- Closes the back of a drone's hub and holds the switch that arms the motors.
- Datum: middle of the wall's inner face, at the lower hub plate.
- The hub plates are 60 mm apart.
- A root block at each end offers a flat seat from 42 to 51.5 mm out, with M3 threads at ±47 mm, heights 17, 30 and 43. Beyond the seat the block curves outward at 45 degrees.
- Switch: M7 bush at height 35, with a 10 mm nut outside. Its button's top stands 10 mm out from the panel's inner face.
- The button must not be pressed by accident. A thumb presses it with up to 30 N.
- Sun, light rain, -20 to 45 °C.
- Quantity: 120 a year.

ASA stands sunlight, and at 120 a year a printed wall needs no mould. It prints on its inner face, so the switch guard grows straight up; only the bevelled ends need support.

The wall is 2.5 mm thick. A 30 N thumb at mid-span between screws 94 mm apart gives 705 N mm. Across the switch hole the section modulus is (59.6 - 7.3) x 2.5² / 6 = 54 mm³, so the stress is 13 MPa, which ASA carries.

Height is 59.6 mm, leaving 0.2 mm at each plate so that the wall never holds the plates apart. The ends are bevelled from 51.5 mm out, where the root block's curve begins.

A ring 8 mm high surrounds the button and stands 0.5 mm above it, so a flat surface cannot press it. Its 18 mm bore admits a thumb tip and a socket for the nut.

The model, in build123d:

```python
"""Rear wall."""

from build123d import *

LOW = (Align.CENTER, Align.CENTER, Align.MIN)
HIGH = (Align.CENTER, Align.CENTER, Align.MAX)
CLEAR = {2: 2.4, 2.5: 2.9, 3: 3.4, 4: 4.5}  # ISO 273 medium
HUB_INSIDE = 60
WALL, WALL_HALF, WALL_SCREW_X, WALL_SCREW_Z = 2.5, 55, 47, (17, 30, 43)
SWITCH_Z = 35


def bored(d, depth):
    """A flat-bottomed hole down from the present places."""
    Cylinder(d / 2, depth, align=HIGH, mode=Mode.SUBTRACT)


def wall_blank():
    """A wall's plate between the hub plates: z points out, and the ends are bevelled to meet the root blocks."""
    with BuildPart() as wall:
        with BuildSketch(Plane.XZ):
            end = [(WALL_HALF - 3.5, 0), (WALL_HALF, WALL - 1), (WALL_HALF, WALL)]
            Polygon(*end, *[(-x, z) for x, z in end[::-1]], align=None)
        extrude(amount=-(HUB_INSIDE - 0.4))
        with Locations(*[(x, y - 0.2, WALL) for x in (-WALL_SCREW_X, WALL_SCREW_X) for y in WALL_SCREW_Z]):
            bored(CLEAR[3], WALL)
    return wall.part.moved(Pos(0, 0.2, 0))


with BuildPart() as wall:
    add(wall_blank())
    with Locations((0, SWITCH_Z, WALL)):
        Cylinder(11, 8, align=LOW)  # guard round the arming button
        Cylinder(9, 8, align=LOW, mode=Mode.SUBTRACT)
        bored(7.3, WALL)

result = wall.part
```
